Design the wheel on which a tall machine column is pushed along floor rails by hand, at walking pace, a few times a day. Four carry the column, so 480 are needed a year.

- It runs inside a steel channel, 70 mm high inside, and must also catch the upper flange if the column tips.
- Distances outward from the chassis side: screw heads on the housing reach 8 mm, and the channel's web stands at 49.5 mm.
- It turns on two sealed 6002 bearings (15 x 32 x 9 mm). The first begins at 12.5 mm, and a 3 mm gap separates them.
- A washer and screw head, 20 mm across, hold the bearings and end at 45.7 mm. They must not touch the rail.
- Load: up to 1,200 N a wheel when rolling, and 2,300 N for a moment when the column's lift brakes.
- The floor is dusty with powder; no lubrication.

Acetal runs dry on steel and needs no tyre. At 480 a year a mould does not pay, so the wheel is turned from rod, and the second bearing seat is bored in soft jaws.

The diameter is 68 mm, which leaves 2 mm in the channel: the wheel rolls on one flange and the other catches it soon after the column lifts. It is 36 mm wide and ends 1.5 mm from the web. Between its 4 mm chamfers the tread is 28 mm wide. At 2,300 N the contact pressure is about 50 MPa (line contact, radius 34 mm, modulus 2,800 MPa).

A 3 mm rib with a 28 mm bore gives both outer rings a shoulder. The seats are bored 31.9 mm, a 0.1 mm press fit. The outer seat runs on to the wheel's face, so the washer and screw head sit 2.3 mm inside it and cannot scrape the rail.

The model, in CadQuery:

```python
"""Wheel, about its axis z. z = 0 is its face toward the chassis, 12 mm out from the chassis side.

SIDE_BAR_X (the chassis side), WHEEL_X and TRACK_BACK are measured from the column's middle.
"""

import cadquery as cq

BEARING_D = 32
BEARING_W = 9
SHOULDER_BORE = 28  # leaves the outer ring a shoulder
PLASTIC_SEAT = BEARING_D - 0.1
LEAD_IN = 0.5
TRACK_BACK = 280
TRACK_T = 5
BASE_W = 460
BASE_T = 3
SHIM_T = 1.5
WHEEL_D = 68
WHEEL_W = 36
WHEEL_RIB = 3
WHEEL_PLAY = 1.5
WHEEL_EDGE = 4
BUSH_COLLAR = 12.5
SIDE_BAR_X = BASE_W / 2 - BASE_T - SHIM_T
WHEEL_X = TRACK_BACK - TRACK_T - WHEEL_PLAY - WHEEL_W


def wheel_section(d, width, seat, first, rib, edge):
    """Half section of a wheel with a bearing seat at each side of a rib."""
    r, s, c = d / 2, seat / 2, LEAD_IN
    return [(s + c, 0), (r - edge, 0), (r, edge), (r, width - edge), (r - edge, width), (s + c, width), (s, width - c),
            (s, first + rib), (SHOULDER_BORE / 2, first + rib), (SHOULDER_BORE / 2, first), (s, first), (s, c)]


WHEEL_SEAT = SIDE_BAR_X + BUSH_COLLAR + BEARING_W - WHEEL_X
WHEEL_SECTION = wheel_section(WHEEL_D, WHEEL_W, PLASTIC_SEAT, WHEEL_SEAT, WHEEL_RIB, WHEEL_EDGE)

result = cq.Workplane("XZ").polyline(WHEEL_SECTION).close().revolve(360, (0, 0, 0), (0, 1, 0))
```
